Design the soft gripping finger of a tool that lifts single plies of porous cloth. It pinches a fold between two lips, driven by air alone.

- Air: -80 kPa to pinch, +25 kPa to open, 60 kPa in a fault. Without air the lips stand apart.
- Pinch: 1.1 N on a 1 mm fold, rated for 80 g on an ideal piece. Cloth must not be marked.
- It hangs on a rigid connector. From the finger's top face down: a hexagon 12 mm across flats to 2 mm; a barb flaring to 18 mm, full from 2.7 to 3.5 mm; a cone to 13.4 mm at 4.8 mm, ending at 11.4 mm at 6.5 mm.
- It must seal there, not turn, and be changed by hand.
- Neighbours every 24 mm.
- Ten picks a minute, two shifts, in lint.
- 2,400 a year, with little money for tooling.

One moulding serves as actuator, hinge and return spring, so lint has no joint to enter. A U-shaped chamber reaches into both lips around a slot 7.4 mm wide and 12 mm deep. Vacuum lifts the 1 mm web over the slot and tips the lips together. The cheeks, 3 to 4 mm thick down to the shoulder, act as levers; the front and back walls are about 1 mm and yield. Where the web meets the walls, 0.7 mm blends ease the flexing. Three ribs on each lip leave a 6 mm gap at rest.

The 16.8 mm seat stretches by 7% on the barb and seals. An 11.6 mm hexagonal mouth grips the key, and a ledge below the seat stops on the barb's cone.

Tear-resistant silicone of 60 Shore A is compression moulded and peeled off the core by hand. The chamber's 57.8 mm girth must pass a 40.2 mm mouth, a 44% stretch, so a ramp leads into it. Pinch force and life are still to be tested.

CAD program (CadQuery, mm):

```python
"""Beak."""

import math

import cadquery as cq

ROOF = 2  # the hexagon runs on through the beak's roof and keys it
BARB_BACK = 0.7
BARB_LAND = 0.8
BARB_SHOULDER = 1.3
BEAK_SIZE, BEAK_HEIGHT, BEAK_BAND, BEAK_CORNER = 21, 30, 8, 1.5
SHOULDER_DOWN, SHOULDER_WIDTH, SHOULDER_BLEND, TIP_WIDTH, TIP_DEPTH = 20, 20, 5, 12.6, 16
JAW_WIDTH = 7.4
JAW_DEPTH = 12
LIP_GAP = 6
RIBS, RIB_PITCH, RIB_ROOT, RIB_CREST = 3, 2.8, 2, 0.8
MOUTH_AF, SEAT_D = 11.6, 16.8  # keyed on the hexagon; stretched by a fourteenth on the barb, where it seals
THROAT_D, THROAT_DOWN = 12.4, ROOF + BARB_BACK + BARB_LAND + BARB_SHOULDER  # the ledge between seat and throat bears on the barb's shoulder
WEB = 1
WEB_BLEND = 0.7  # where the web and the chamber's floors meet its walls, which flex at every pick
CHAMBER = [(THROAT_DOWN, 12.6, 12.6, 6), (9, 12.6, 18.4, 4), (SHOULDER_DOWN, 14, 16.2, 1.5), (26, 12.4, 14.8, 1)]  # down, width, depth, corner


def half_section(*points):
    """A closed outline of (radius, z) points, to be revolved about Z."""
    return cq.Workplane("XZ").polyline(points).close()


def hexagon(across_flats, z=0):
    return cq.Workplane("XY", origin=(0, 0, z)).polygon(6, across_flats / math.cos(math.pi / 6))


def beak_skin():
    """The beak's outer body: an upright band, tapering cheeks with a blended shoulder, and two ribbed lips. Its top is at z = 0."""
    def outline(*rows):
        return [(-size / 2, -down) for down, size in rows] + [(size / 2, -down) for down, size in reversed(rows)]

    band = [(0, BEAK_SIZE), (BEAK_BAND, BEAK_SIZE)]
    front = (
        cq.Workplane("XZ")
        .polyline(outline(*band, (SHOULDER_DOWN, SHOULDER_WIDTH), (BEAK_HEIGHT, TIP_WIDTH)))
        .close()
        .extrude(BEAK_SIZE, both=True)
        .edges("|Y")
        .edges(">>Z[1]")
        .fillet(SHOULDER_BLEND)
    )
    side = (
        cq.Workplane("YZ")
        .polyline(outline(*band, (BEAK_HEIGHT, TIP_DEPTH)))
        .close()
        .extrude(BEAK_SIZE, both=True)
    )
    skin = (
        front.intersect(side)
        .edges()
        .filter(lambda edge: abs(edge.tangentAt(0.5).z) > 0.5)
        .fillet(BEAK_CORNER)
    )

    jaw = (
        cq.Workplane("XZ", origin=(0, 0, -BEAK_HEIGHT))
        .slot2D(2 * JAW_DEPTH, JAW_WIDTH, 90)
        .extrude(BEAK_SIZE, both=True)
    )
    for k in range(RIBS):
        for side_x in (1, -1):
            rib = (
                cq.Workplane("XZ", origin=(0, 0, RIB_CREST / 2 - BEAK_HEIGHT + k * RIB_PITCH))
                .polyline([
                    (side_x * LIP_GAP / 2, RIB_CREST / 2),
                    (side_x * LIP_GAP / 2, -RIB_CREST / 2),
                    (side_x * JAW_WIDTH / 2, -RIB_ROOT / 2),
                    (side_x * JAW_WIDTH / 2, RIB_ROOT / 2),
                ])
                .close()
                .extrude(BEAK_SIZE, both=True)
            )
            jaw = jaw.cut(rib)
    return skin.cut(jaw)


def beak_cavity():
    """One U-shaped air chamber that reaches into both lips, with the barb's seat and the hexagonal mouth above it."""
    barb_seat = half_section((0, -ROOF), (THROAT_D / 2, -ROOF), (SEAT_D / 2, -ROOF - BARB_BACK), (SEAT_D / 2, -ROOF - BARB_BACK - BARB_LAND), (THROAT_D / 2, -THROAT_DOWN), (0, -THROAT_DOWN))
    mouth = hexagon(MOUTH_AF)
    sections = [
        cq.Sketch().rect(width, depth).vertices().fillet(corner).reset().moved(cq.Location((0, 0, -down)))
        for down, width, depth, corner in CHAMBER
    ]
    web = (
        cq.Workplane("XZ", origin=(0, 0, -BEAK_HEIGHT))
        .slot2D(2 * (JAW_DEPTH + WEB), JAW_WIDTH + 2 * WEB, 90)
        .extrude(BEAK_SIZE, both=True)
    )

    def blended(edge):
        """The floors' outlines, and the web's outline on the front and back walls."""
        center = edge.Center()
        on_floor = center.z < -CHAMBER[-1][0] + 0.01
        on_web = (
            edge.BoundingBox().zlen > 0.1
            and center.z < JAW_DEPTH + WEB - BEAK_HEIGHT
            and abs(center.x) < JAW_WIDTH / 2 + WEB + 0.1
        )
        return on_floor or on_web

    return (
        cq.Workplane("XY")
        .placeSketch(*sections)
        .loft(ruled=True)
        .cut(web)
        .edges()
        .filter(blended)
        .fillet(WEB_BLEND)
        .union(barb_seat.revolve(360, (0, 0), (0, 1)))
        .union(mouth.extrude(-ROOF - BARB_BACK))
    )


skin, cavity = beak_skin(), beak_cavity()
result = skin.cut(cavity)
```
